Beside a patient's seat, each elbow rests on a fixed steel plate, 51.5 × 197 mm with 8 mm corners and two openings of 22 × 74 mm along its middle, that needs a cushion. Just 1.5 mm outboard runs a sliding forearm cushion whose top is 7 mm above the plate; the arm should pass from one to the other without a step, and nothing may overhang the plate's edge. Expect 200 N from a leaning elbow, sweat, and daily disinfectant. The clinic chair is built 100 times a year, with two of these on each.

Comfort and cleaning pull against each other: sewn covers have seams that hold dirt. I mould the pad in self-skinning PU foam, which forms its own closed skin, and glue it to the plate.

Its outline is the plate's, 51.5 × 197 mm with 8 mm corners. The walls lean slightly inwards, so the pad leaves its mould and stays clear of the sliding cushion.

The inner half of the top is hollowed lengthwise to a 120 mm radius, which keeps the elbow from rolling off inwards; outwards nothing holds it. From the middle to the outer rim the top runs flat, 7 mm thick and level with its neighbour: hollowed as well, that rim would make a step of 1.8 mm up from the sliding cushion. The inner rim is 1.8 mm higher than the middle, and both rims are rounded to 4 mm. One mould serves both sides, with the pad turned end for end. Over the whole pad 200 N is only 0.02 MPa; a bony elbow presses harder on a small spot, and the thin foam softens that only partly. Over the plate's two openings nothing backs the foam, so such an elbow can sink in and feel their edges; a plate without them, about 50 g heavier, cures that.

CAD program (FreeCAD, mm):

```python
"""Elbow pad."""

import FreeCAD as App
import Part
from FreeCAD import Vector
from math import radians, sin, cos

RAIL = (25, 40, 2)
RAIL_X = 295
RAIL_OUT = RAIL_X + RAIL[0] / 2
PLATE_T = 4
PLATE_OUT = RAIL_OUT + PLATE_T
ELBOW_X = (260, PLATE_OUT)
ELBOW_Y = (215, 412)
ELBOW_H = 8


def rectangle(w, h, z):
    corners = [(-w / 2, -h / 2), (w / 2, -h / 2), (w / 2, h / 2), (-w / 2, h / 2)]
    points = [Vector(x, y, z) for x, y in corners]
    return Part.makePolygon(points + points[:1])


def half_hollow_of(radius, level):
    """The room, along y, over a cushion that is hollowed down to that level where x < 0, and runs flat at it where x > 0."""
    y = -1000
    start = Vector(-radius, y, level + radius)
    middle = Vector(-radius * sin(radians(45)), y, level + radius - radius * cos(radians(45)))
    low = Vector(0, y, level)
    corners = [
        low,
        Vector(radius, y, level),
        Vector(radius, y, level + 2 * radius),
        Vector(-radius, y, level + 2 * radius),
        start,
    ]
    edges = [Part.Arc(start, middle, low).toShape()]
    edges += [Part.LineSegment(a, b).toShape() for a, b in zip(corners, corners[1:])]
    return Part.Face(Part.Wire(edges)).extrude(Vector(0, 2000, 0))


width = ELBOW_X[1] - ELBOW_X[0]
length = ELBOW_Y[1] - ELBOW_Y[0]
corner = 8
lean = 1
depth = ELBOW_H + 4
edge = 4
dish = half_hollow_of(120, ELBOW_H - 1)  # x points outboard, to the sliding cushion; for the other side the pad is turned end for end

levels = [rectangle(width, length, 0), rectangle(width - 2 * lean, length - 2 * lean, depth)]
body = Part.makeLoft(levels, True, True)
uprights = [e for e in body.Edges if e.BoundBox.ZLength > depth / 2]
body = body.makeFillet(corner, uprights)
body = body.cut(dish)

# The sharp edges around the top; the hollow runs smoothly into the flat at x = 0
creases = [e for e in body.Edges if e.CenterOfMass.z > ELBOW_H - 1.5 and abs(e.CenterOfMass.x) > 1]
body = body.makeFillet(edge, creases)

result = body
Part.show(result)
```
